- Intermediate compound gear of a servo train; it also passes the horn's thrust to the deck.
- Idles on a 1.2 brass shaft, which turns with the output.
- Datum: top of the deck's thrust boss, heights in mm.
- Input pinion, 5.42 away: 10 teeth, module 0.2, shift +0.45, height -0.12 to 0.95; ratio 4.4:1.
- Wheel under that pinion, on the same axis: 8.6 across, top at -0.12; it runs beneath this gear.
- Output wheel, 5.42 away: 32 teeth, module 0.25, shift -0.35, height 0.98 to 2.78; ratio 32:11.
- Both meshes at 20 degrees.
- Output gear's hub face above, at 2.93.
- Nearest case wall: 4.59 from the axis.
- 12 mN m at stall, with losses; 20 N end thrust; greased.
- 500,000 a year.

This gear has the largest wheel that the case allows. The 44 teeth at module 0.2, shifted inward, reach 9.0 mm across and leave about 0.1 mm to the wall. The wheel takes 12 mN m / 4.4 mm = 2.7 N on a 0.8 mm face. With a form factor near 0.32 that is about 53 MPa, against a yield of about 70 for unfilled acetal.

The 11-tooth pinion steps up to module 0.25, because it carries three times that force. A bore of 1.22 mm, 0.02 over the shaft, leaves a 0.6 mm rim below its roots. The roots are flat with rounded corners.

The body is 2.87 mm tall, leaving 0.03 mm at each hub face. A horn push closes those gaps and goes straight down the hub, so the wheel doesn't rub. Teeth and bore are moulded together, and the gate marks sit in three shallow wells.

The part in CadQuery (millimetres):

```python
"""Second gear; z = 0 is the wheel's underside, 0.03 above the top of the thrust boss."""

import math
import cadquery as cq

DECK_TOP = 13.2
LEAD_IN = 0.3
FINE = 0.2
MEDIUM = 0.25
SECOND_TEETH = 44
SECOND_PINION = 11
PRESSURE_ANGLE, ADDENDUM, DEDENDUM = 20, 0.95, 1.1  # stub teeth, in modules
ROOT_RISE = 0.55  # in modules: a wheel's round root rises at least so far, and blends into the flank
ROOT_CORNER = 0.3  # in modules: radius in the flat roots of the first and second gears' pinions, which clear the wheels' broad tips
SHIFT = 0.45
THINNING = 0.01
FIRST_FACE = 0.8
SECOND_FACE = 0.8
THIRD_FACE = 1.8
WHEEL_GAP = 0.15  # under each wheel
HUB_GAP = 0.03
FIRST_Z = DECK_TOP + WHEEL_GAP
SECOND_Z = FIRST_Z + FIRST_FACE + WHEEL_GAP
THIRD_Z = SECOND_Z + SECOND_FACE + WHEEL_GAP
OUTPUT_Z = THIRD_Z + THIRD_FACE + WHEEL_GAP
WELL_D, WELL_DEPTH, WELL_R, WELLS = 1.1, 0.25, 2.8, 3  # wells under the wheels sink the pips of their gates
RUNNING_PLAY = 0.02
POT_SHAFT_D = 1.2
SHAFT_BORE = POT_SHAFT_D + RUNNING_PLAY  # in the deck and in the second gear


def polar(radius, degrees):
    return radius * math.cos(math.radians(degrees)), radius * math.sin(math.radians(degrees))


def teeth(module, count, shift, turn=0, flat_root=False):
    """Involute spur teeth with round or flat roots; the first is centred so many degrees from +x."""
    pitch, alpha = module * count / 2, math.radians(PRESSURE_ANGLE)
    base, root, tip = pitch * math.cos(alpha), pitch + module * (shift - DEDENDUM), pitch + module * (shift + ADDENDUM)
    foot = base if shift > 0 else max(base, root + ROOT_RISE * module)  # a pinion's flank works down to its base circle
    middle = foot + 0.4 * (tip - foot)

    def half(radius):
        roll = math.acos(base / radius)
        thick = module * (math.pi / 2 + 2 * shift * math.tan(alpha)) - THINNING
        return math.degrees(thick / (2 * pitch) + math.tan(alpha) - alpha - math.tan(roll) + roll)

    step = 360 / count
    gear = cq.Workplane("XY").moveTo(*polar(foot, turn - half(foot)))
    for k in range(count):
        at = turn + k * step
        start, end = at + half(foot), at + step - half(foot)
        gear = (
            gear.threePointArc(polar(middle, at - half(middle)), polar(tip, at - half(tip)))
            .lineTo(*polar(tip, at + half(tip)))
            .threePointArc(polar(middle, at + half(middle)), polar(foot, start))
        )
        if flat_root:
            gap = math.radians(end - start) / 2
            corner = root / math.cos(gap)
            setback = ROOT_CORNER * module / math.tan((math.pi / 2 + gap) / 2)  # from the corner to the ends of its radius
            flat = root * math.tan(gap) - setback  # half the flat that is left
            reach, swing = math.hypot(root, flat), math.degrees(math.atan2(flat, root))
            gear = (
                gear.lineTo(*polar(corner + setback, start))
                .tangentArcPoint(polar(reach, at + step / 2 - swing), relative=False)
                .lineTo(*polar(reach, at + step / 2 + swing))
                .tangentArcPoint(polar(corner + setback, end), relative=False)
                .lineTo(*polar(foot, end))
            )
        else:
            gear = gear.threePointArc(polar(root, at + step / 2), polar(foot, end))
    return gear.close()


def gate_wells():
    return (
        cq.Workplane("XY")
        .polarArray(WELL_R, 0, 360, WELLS)
        .circle(WELL_D / 2)
        .extrude(WELL_DEPTH, taper=20)
    )


def compound_gear(wheel, face, pinion, height, bore_d):
    """A wheel on z = 0 with its pinion above it, running free on a shaft."""
    return (
        wheel.extrude(face)
        .union(pinion.extrude(height))
        .faces(">Z")
        .workplane()
        .hole(bore_d)
        .edges(cq.selectors.NearestToPointSelector((0, 0, 0)))
        .chamfer(LEAD_IN / 3)
        .cut(gate_wells())
    )


wheel = teeth(FINE, SECOND_TEETH, -SHIFT, 180 / SECOND_TEETH)

result = compound_gear(wheel, SECOND_FACE, teeth(MEDIUM, SECOND_PINION, SHIFT, flat_root=True), OUTPUT_Z - HUB_GAP - SECOND_Z, SHAFT_BORE)
```
